Design the hook at the lower end of a tool balancer's rope, 50,000 a year, from which a hand tool hangs by a loop of 2.5 mm wire. Above, it hangs loose in the rope's eye, which is covered by a coiled guard 3.8 mm across and curves at 6.8 mm radius on its centreline; the rope is threaded through the hook before that eye is crimped, and the guard must never come out again. Operators change tools by hand, so the hook has to open under a thumb and close by itself, keep the loop straight below the rope's eye, and hold a steady 73.5 N when someone leans on the tool, in air with oil mist.

One length of flat spring wire, 1.2 × 2 mm, makes the eye, the back, the bow and the gate, so there is no pivot or separate spring.

**Gate.** The wire's own end springs against the inside of the tip and overlaps it by 2.4 mm. Swung 6.5° inward, it opens about 3 mm, enough for the 2.5 mm loop. The wire is 2.8 times stiffer sideways, (2 / 1.2)², which helps keep the gate behind the tip.

**Eye.** It is 4.8 mm inside, so the 3.8 mm guard swings freely. The neck below narrows to 1.2 mm, which the guard can't pass.

**Strength.** The back stands up to 5 mm beside the line of pull. Bending there is 73.5 × 5 / (2 × 1.2² / 6) = 766 MPa; rounded edges, the curve and the direct pull bring it to an estimated 950 MPa, still to be tested. Soft steel would stay bent, so the wire is formed soft and then hardened. It is nickel plated, then baked to drive out hydrogen, which could crack hard steel.

The model, in OpenSCAD:

```openscad
// Snap hook.

$fn = 96;

PLAY = 0.2;
HOOK_T = 1.2;
HOOK_W = 2;
HOOK_EDGE = 0.3;
HOOK_EYE_R = 3;
HOOK_BOW_R = 5;
HOOK_TOE_R = 4.8;
HOOK_TIP = 4.5;
NECK_X = 1.2;
NECK_R = 4;
NECK_ANGLE = 25;
BACK_ANGLE = 11.5;
GATE_ANGLE = 7.5;

// A path is a list of stations [x, y, heading].
function last(path) = path[len(path) - 1];

function line(from, length) =
    [from[0] + length * cos(from[2]), from[1] + length * sin(from[2]), from[2]];

// Positive angles bend to the left; the starting station is left out.
function arc(from, r, angle) =
    let (n = ceil(abs(angle) * $fn / 360), s = r * sign(angle), h = from[2])
    [for (i = [1:n])
        let (a = h + angle * i / n)
        [from[0] + s * (sin(a) - sin(h)), from[1] + s * (cos(h) - cos(a)), a]];

// From the top of the eye down to the end of one leg.
function side(way, angle, reach) =
    let (
        slant = (HOOK_EYE_R * cos(NECK_ANGLE) - NECK_X - NECK_R * (1 - cos(NECK_ANGLE))) / sin(NECK_ANGLE),
        eye = arc([0, 0, way > 0 ? 0 : 180], HOOK_EYE_R, -way * (90 + NECK_ANGLE)),
        throat = line(last(eye), slant),
        neck = arc(throat, NECK_R, way * (NECK_ANGLE + angle)),
        leg = line(last(neck), (reach - abs(last(neck)[0])) / sin(angle))
    )
    concat(eye, [throat], neck, [leg]);

// From the gate's end over the eye, down the back and round the bow to the tip that the gate springs against.
function hook_path() =
    let (
        gate = side(-1, GATE_ANGLE, HOOK_TOE_R - HOOK_T - PLAY / 2),
        back = side(1, BACK_ANGLE, HOOK_BOW_R * cos(BACK_ANGLE)),
        heel = arc(last(back), HOOK_BOW_R, -90 - BACK_ANGLE),
        toe = arc(last(heel), HOOK_TOE_R, -90),
        tip = line(last(toe), HOOK_TIP)
    )
    concat(
        [for (i = [len(gate) - 1:-1:0]) [gate[i][0], gate[i][1], gate[i][2] + 180]],
        [[0, 0, 0]],
        back, heel, toe, [tip]
    );

// Rectangle with rounded corners, as a list of points.
function section(thickness, width, edge) =
    [for (corner = [[1, 1, 0], [-1, 1, 90], [-1, -1, 180], [1, -1, 270]], a = [0:7.5:90])
        [corner[0] * (thickness / 2 - edge) + edge * cos(corner[2] + a),
         corner[1] * (width / 2 - edge) + edge * sin(corner[2] + a)]];

module strip(path, thickness, width, edge) {
    profile = section(thickness, width, edge);
    n = len(profile);
    m = len(path);
    polyhedron(
        points = [for (s = path, p = profile)
            [s[0] - p[0] * sin(s[2]), s[1] + p[0] * cos(s[2]), p[1]]],
        faces = concat(
            [[for (j = [0:n - 1]) j]],
            [for (i = [0:m - 2], j = [0:n - 1])
                let (k = (j + 1) % n)
                [i * n + j, (i + 1) * n + j, (i + 1) * n + k, i * n + k]],
            [[for (j = [n - 1:-1:0]) (m - 1) * n + j]]
        ),
        convexity = 6
    );
}

strip(hook_path(), HOOK_T, HOOK_W, HOOK_EDGE);
```
